The pin joins two silicone links of a robot's track. Take the middle of the track as datum. The tongue of one link fills the middle 13.4 mm and has a 1.9 mm bore, in which the pin must turn freely. The fork of the next link has two prongs, each from 7 to 15 mm out, with 1.3 mm bores that must grip the pin.

Each joint folds by 44 degrees and back whenever it passes a wheel, under a pull of up to 14 N. The pin must not creep out sideways. Pupils push it in by hand from one side, through a soft link whose far bore may sit 0.25 mm off line, and push it out again for repairs. Floors are dry, with the odd wet shoe. The 1,000 robots we build a year take 36 each.

With 36,000 pins a year and nothing but a round shape to make, drawn wire is the natural start. Stainless 304 doesn't rust on a damp floor. The pin is 1.6 mm across, which stretches the 1.3 mm prongs and leaves 0.3 mm of play in the tongue, and 30 mm long, flush with the prongs.

Under 14 N it bends between the prongs. The moment in the middle is 7 x (11 - 3.35) = 53.6 N mm, which gives 53.6 / 0.402 = 133 MPa, below the yield of 304.

Both ends taper to 0.8 mm over 0.7 mm. The tip is small enough to find a 1.3 mm bore that sits 0.25 mm off line, and the pin goes in either way round.

A bare thumb must not drive it, though. The prongs grip with about 1 MPa over 59 mm², so at a friction of 0.5 the last push takes about 30 N. On the tip's 0.5 mm² that is 60 MPa, which pierces skin. Nor can a finger push out a pin that lies flush. So the kit's designer is asked for a pin tool: an aluminium block, 20 x 20 x 8 mm, with a 1.2 mm steel rod that stands 35 mm out of one edge. The rod's end tapers to 0.8 mm like the pin's, so that it too finds a far bore 0.25 mm off line. The block's flat face presses the pin home, and spreads the 30 N over some 200 mm² of thumb, which is 0.15 MPa. The rod goes through the 1.3 mm bores and pushes the pin right out. A 1.5 mm hex key is 1.73 mm across its corners, and its square end would catch in the prongs. Whether the pin goes in or out, its far tip comes as hard as it is pushed, so the kit's instructions must tell pupils to hold the link by its tread, with no finger at that end.

Four grooves, 1.3 mm across and 0.7 mm wide, lie 9.5 and 12.5 mm from the middle, two in each prong. The silicone springs into them and stops the pin from creeping. Cutting, pointing and groove rolling remove almost no metal.

The part in build123d (millimetres):

```python
"""Track pin."""

from build123d import *

PIN_D, PIN_L = 1.6, 30
PIN_TIP_D, PIN_POINT = 0.8, 0.7  # the point finds the far prong's bore from 0.25 off its centre
PIN_GROOVE_D, PIN_GROOVE_W, PIN_GROOVE_Z = 1.3, 0.7, (-12.5, -9.5, 9.5, 12.5)  # each prong of the fork springs into two grooves


def turned(profile):
    """A solid of revolution about z, from its half section (radius, z)."""
    with BuildPart() as piece:
        with BuildSketch(Plane.XZ):
            Polygon(*profile, align=None)
        revolve(axis=Axis.Z)
    return piece.part


PIN_PROFILE = [(0, -PIN_L / 2), (PIN_TIP_D / 2, -PIN_L / 2), (PIN_D / 2, PIN_POINT - PIN_L / 2), (PIN_D / 2, PIN_L / 2 - PIN_POINT),
               (PIN_TIP_D / 2, PIN_L / 2), (0, PIN_L / 2)]

with BuildPart() as pin:
    add(turned(PIN_PROFILE))
    with BuildSketch(*[Plane.XY.offset(z) for z in PIN_GROOVE_Z]):
        Circle(PIN_D)
        Circle(PIN_GROOVE_D / 2, mode=Mode.SUBTRACT)
    extrude(amount=PIN_GROOVE_W / 2, both=True, mode=Mode.SUBTRACT)

result = pin.part
```
